In a helicopter gearbox this housing holds the bevel pinion's horizontal shaft, whose gear pushes it outward with 1.3 kN. Distances run along the shaft from the bevels' apex. Two tapered bearings, 25 × 47 × 15, fill 55 to 70 and 74 to 89 mm. A 47 mm seal, 7 mm wide, ends at 102, and a freewheel starts at 104. The gear case has a 63 mm bore and a face at 77, with four M6 threads on a 76 mm circle at 40, 135, 225 and 320° from the top. A clutch housing 5 mm thick, also bored 63, shares those screws. At rest the oil in the gear case stands about 16 mm below the shaft's axis, so the bearings dip into it from their outer ends; in flight the bevel wheel also splashes oil at the housing's inner end. 100 a year.

Everything here is round and must share one axis, so the carrier is turned and bored from 6061-T6. A 4 mm rib of 42 mm bore stands between the two bearing seats. Both cups press against it, so it takes thrust either way.

The bearings pump oil outward, so it has to arrive between them. A 6 mm gallery over the inner cup catches the splash and drops it at the rib. Oil that passes the outer bearing collects in a 52 mm room before the seal, and a 4 mm hole at the bottom leads it back. That hole leaves 1.25 mm of metal to the cup's seat and as much to the O-ring groove.

The gallery works only at the top, and the uneven screw angles allow no other position. A 6 mm flange sits between case and clutch housing, and the 63 mm body centres both.

The part in CadQuery (millimetres):

```python
"""Input carrier."""

import math
import cadquery as cq

CLEAR = {6: 6.6}
BEARINGS = {"32005": (25, 47, 15)}
POT_NECK = 77
CARRIER_NOSE, CARRIER_FLANGE, CARRIER_SCREWS = 102, 6, 76  # along the input shaft from the bevels' apex
CARRIER_ANGLES = (40, 135, 225, 320)  # of its screws, from the top: they fit only with the oil gallery uppermost
INPUT_SEAT = 55
CONE = BEARINGS["32005"][2]
CONE_SPACER = 4
CARRIER = 63
CARRIER_RING = 72
CARRIER_GROOVE = 2.8
CARRIER_CORD = (60, 2)
GALLERY, GALLERY_AT, RETURN, RETURN_AT, OIL_ROOM, OIL_ROOM_SPAN = 6, 24.5, 4, 26.75, 52, (86, 94)


def polar(r, a):
    return r * math.cos(math.radians(a)), r * math.sin(math.radians(a))


def tight(d):
    """A bearing's pressed seat in its housing, N7."""
    return round(d - (0.03 if d > 34 else 0.02 if d > 20 else 0.01), 2)


def stepped(start, *steps, edge=0.5):
    """One side of a turned profile from steps (diameter, end). Its outer corners get a chamfer; a negative edge makes it a bore's."""
    line = []
    for k, (d, end) in enumerate(steps):
        for s, near, way in ((steps[k - 1][1] if k else start, k - 1, 1), (end, k + 1, -1)):
            free = not 0 <= near < len(steps) or (d - steps[near][0]) / edge > 3.5
            line += [(d - 2 * edge, s), (d, s + way * abs(edge))][::way] if free else [(d, s)]
    return line


def make_input_carrier():
    """x points up."""
    cup, rib, (room, seal) = tight(47), INPUT_SEAT + CONE, OIL_ROOM_SPAN
    outside = stepped(
        INPUT_SEAT,
        (CARRIER - 0.03, CARRIER_RING - CARRIER_GROOVE / 2),
        (CARRIER_CORD[0], CARRIER_RING + CARRIER_GROOVE / 2),
        (CARRIER - 0.03, POT_NECK),
        (90, POT_NECK + CARRIER_FLANGE),
        (CARRIER - 0.05, CARRIER_NOSE),
        edge=0.3,
    )
    inside = stepped(
        INPUT_SEAT,
        (cup, rib),
        (42, rib + CONE_SPACER),
        (cup, room),
        (OIL_ROOM, seal),
        (cup, CARRIER_NOSE),
        edge=-0.3,
    )
    carrier = (
        cq.Workplane("XZ")
        .polyline([(d / 2, s) for d, s in outside + inside[::-1]])
        .close()
        .revolve(360, (0, 0), (0, 1))
    )

    gallery = (
        cq.Workplane("XY", origin=((15 + GALLERY_AT) / 2, 0, INPUT_SEAT))
        .slot2D(GALLERY_AT - 15 + GALLERY, GALLERY)
        .extrude(rib + CONE_SPACER - 1 - INPUT_SEAT)
    )
    depth = room + 3 - INPUT_SEAT
    oil_return = (
        cq.Workplane("XZ", origin=(-RETURN_AT, 0, INPUT_SEAT))
        .polyline([(0, 0), (RETURN / 2, 0), (RETURN / 2, depth), (0, depth + 0.3 * RETURN)])
        .close()
        .revolve(360, (0, 0), (0, 1))
    )
    screws = (
        cq.Workplane("XY", origin=(0, 0, POT_NECK))
        .pushPoints([polar(CARRIER_SCREWS / 2, a) for a in CARRIER_ANGLES])
        .circle(CLEAR[6] / 2)
        .extrude(CARRIER_FLANGE)
    )
    return carrier.cut(gallery).cut(oil_return).cut(screws)


result = make_input_carrier()
```
